- One small piece with two uses, 1,500 a year in all: four in an aircraft's motors, one under its battery lock.
- In a motor it ends the bearing stack. An M4 button-head screw, head 7.6 mm, goes through it into the shaft. The last bearing's inner ring is 12 mm in bore and 15.8 mm outside, and stands 0.3 mm beyond the shaft's end. The seal round it lies 0.3 mm deeper than its face. The piece must press on that ring alone; seal and outer ring stand still while it spins.
- There it takes up to 75 N of rotor thrust, pulling the shaft away from it, at up to 2,800 rpm.
- Under the lock, the same screw holds it against a 7.8 mm journal, which comes through an 8.1 mm hole. It must keep an O-ring, 10.5 mm outside, squeezed against the wall round that hole.
- Rain can reach the lock.

A plain ring does both jobs, so the aircraft needs one drawing and one set-up. I turn it from 7075 bar, part it off and have all five anodised and sealed, about 10 µm thick. Bare, it is not fit for the lock: 7075 pits in rain, the more so against a steel screw, and the O-ring seals on its face. The film adds about 0.01 mm to the thickness and the outside and takes as much from the bore, too little to matter in either place.

The outside is 15.5 mm, just under the inner ring's 15.8. The screw's play in the bore lets the piece sit 0.25 mm off centre, and its edge then overhangs the ring by 0.1 mm; it still clears the bearing's seal, which lies 0.3 mm deeper. Centred, it has a band from 12 to 15.5 mm to press on, 76 mm², and 75 N gives 1 MPa there. The same diameter covers the 10.5 mm O-ring of the battery lock with room to spare.

The bore is 4.5 mm, clearance for M4. The piece has to bridge from the screw's head to the ring without dishing when the screw is tightened, and I choose 2.5 mm for that; thrust alone shears it with only 75 / (π x 7.6 x 2.5) = 1.3 MPa. It has no steps, so it fits either way up.

The model, in CadQuery:

```python
"""Shaft cap. Of 7075, anodised all over after turning, for the one under the battery lock gets wet."""

import cadquery as cq

END_CAP_T = 2.5

CLEARANCE = {2.5: 2.9, 3: 3.4, 4: 4.5, 5: 5.5}
END_CAP = (CLEARANCE[4], 15.5, END_CAP_T)

result = (
    cq.Workplane("XY")
    .circle(END_CAP[1] / 2)
    .circle(END_CAP[0] / 2)
    .extrude(END_CAP[2])
)
```
